We need the lever that carries and swings one walking finger of a toy hand. Datum: the axis of its 4.04 mm ABS pivot peg, at the face of the peg's shoulder. An ear faces that shoulder 3.3 mm away.

An acetal driving rod, 3 mm thick with a 4.25 mm eye, lies 3.55 to 6.55 mm from the shoulder. The eye's centre is 16.5 mm from the pivot toward the wrist and 0.8 mm toward the palm.

The hollow finger's root face lies 15.7 mm toward the back of the hand and 5.6 mm toward the fingertips. The finger points 43 degrees up from the back direction and splays 11 degrees sideways, away from the shoulder. Its two halves close round whatever reaches in: a slot 3.7 mm wide and 8 mm deep, its middle 1.8 mm from the shoulder at the root face, with a 3.2 mm end wall on the back side to catch behind.

The swing is about 12 degrees. If the finger is held, the rod pushes with 44 N. 100,000 a year.

The lever turns on one plastic peg and carries another, so it wants a material that slides without care. Moulded acetal does on the ABS pivot peg, and it gives plate, peg and tongue in one piece. The rod is acetal too, and acetal on acetal squeaks and wears when dry, so the rod's peg needs a dab of grease at assembly.

The plate is 3 mm thick and so has 0.15 mm of play on each side between shoulder and ear. The pivot hole is 4.25 mm in an eye 9.2 mm across. With the finger held, 44 N x 16.5 mm bends the eye at about 19 MPa, under a third of what acetal stands.

The rod's peg is 4.04 mm thick on a 5.2 mm shoulder that spaces the rod off the plate. It ends 0.15 mm beyond the rod, with a hole for a washer-head screw that keeps the rod on.

The tongue is cranked by 11 degrees to follow the finger's splay and reaches 8 mm into it. A hook 4.5 mm deep drops behind the finger's end wall, so the finger can't be pulled off once its halves are closed.

CAD program (CadQuery, mm):

```python
"""Middle carrier.

It is drawn where it sits in the hand: x runs from the pivot peg's shoulder toward the ear, y from the back of the hand to the palm,
z from the wrist to the fingertips. The brief's datum is at (4.35, -36, 98)."""

import math
from itertools import pairwise
import cadquery as cq

DRAFT, DEEP_DRAFT = 1.0, 0.7
PLAY = 0.25  # on moulded pivots
LEAD = 0.3
SHORT_SCREW = (2.0, 5, 1.6, 2.3, 4.6)
FINGER_TILT = 43  # of the finger, about x, up from the back direction
MIDDLE = dict(root=(8, -51, 103), splay=11, start=0.5, blade=(4.5, 7.5))
BLADE_TOP, BLADE_HOOK = ((-4, 8), (8, 2)), ((8, -9.5), (3.2, -9.5), (3.2, -5), (-4, -1.5))  # the tongue in a finger's root


def polar(start, length, angle):
    return (start[0] + length * math.cos(math.radians(angle)), start[1] + length * math.sin(math.radians(angle)))


def bearing(a, b):
    return math.degrees(math.atan2(b[1] - a[1], b[0] - a[0]))


PEG_D = 4
END_PLAY = 0.15
MIDDLE_AT = (-36, 98)
MIDDLE_PIN = (-35.2, 81.5)
ROD_X = (7.9, 10.9)


def along_x(at, d, x0, x1, draft):
    """A round pin of diameter d at x0, which narrows toward x1."""
    length = abs(x1 - x0)
    tip = d / 2 - length * math.tan(math.radians(draft))
    return cq.Workplane(obj=cq.Solid.makeCone(d / 2, tip, length, cq.Vector(x0, *at), cq.Vector(x1 - x0, 0, 0)))


def strap(xs, *eyes):
    """A link between xs: circles (place, radius), each joined to the next by its two tangents."""
    link = cq.Workplane("YZ", origin=(xs[0], 0, 0))
    for (a, ra), (b, rb) in pairwise(eyes):
        way, spread = bearing(a, b), math.degrees(math.acos((ra - rb) / math.dist(a, b)))
        link = (
            link.moveTo(*polar(a, ra, way + spread))
            .threePointArc(polar(a, ra, way + 180), polar(a, ra, way - spread))
            .lineTo(*polar(b, rb, way - spread))
            .threePointArc(polar(b, rb, way), polar(b, rb, way + spread))
            .close()
            .extrude(xs[1] - xs[0])
        )
    return link


def blade_origin(finger):
    """Where the tongue's plane meets the finger's root face."""
    (x, *root), splay = finger["root"], math.radians(finger["splay"])
    return polar(root, (finger["start"] - (sum(finger["blade"]) / 2 - x) * math.sin(splay)) / math.cos(splay), 180 - FINGER_TILT)


def in_blade(finger, *points):
    return [polar(polar(blade_origin(finger), a, 180 - FINGER_TILT), h, 90 - FINGER_TILT) for a, h in points]


def blade_plane(finger):
    """The plane square to a finger's line of draw: x as in the hand, -y along the finger."""
    return cq.Plane(origin=(0, *blade_origin(finger)), xDir=(1, 0, 0), normal=(0, *polar((0, 0), 1, 90 - FINGER_TILT)))


def blade_slab(finger, length=12):
    """The tongue's thickness, cranked to the finger's splay."""
    (x0, x1), shift = finger["blade"], (length + 1) * math.tan(math.radians(finger["splay"]))
    plan = [(x0, 8), (x1, 8), (x1, 1), (x1 + shift, -length), (x0 + shift, -length), (x0, 1)]
    return cq.Workplane(blade_plane(finger)).polyline(plan).close().extrude(20, both=True)


def blade(finger):
    side = cq.Workplane("YZ").polyline(in_blade(finger, *BLADE_TOP, *BLADE_HOOK)).close().extrude(50)
    return blade_slab(finger).intersect(side)


def neck(finger):
    return in_blade(finger, (-4, 3.2))[0], 4.1


xs = MIDDLE["blade"]
carrier = (
    strap(xs, (MIDDLE_PIN, 3), (MIDDLE_AT, 4.6), neck(MIDDLE))
    .pushPoints([MIDDLE_AT])
    .circle((PEG_D + PLAY) / 2)
    .cutBlind(xs[1] - xs[0])
    .union(blade(MIDDLE))
)

# the rod's peg, with a shoulder, a lead-in and a pilot for the washer-head screw
shoulder, end = ROD_X[0] - END_PLAY, ROD_X[1] + END_PLAY
peg = along_x(MIDDLE_PIN, PEG_D + 0.04, shoulder, end, DRAFT).faces(">X").edges().chamfer(LEAD)
pilot = along_x(MIDDLE_PIN, SHORT_SCREW[2] + 0.08, end, end - (ROD_X[1] - xs[0] + 1), DEEP_DRAFT)
carrier = (
    carrier.union(along_x(MIDDLE_PIN, PEG_D + 1.2, shoulder, xs[1], -DRAFT))
    .union(peg)
    .cut(pilot)
)

result = carrier
```
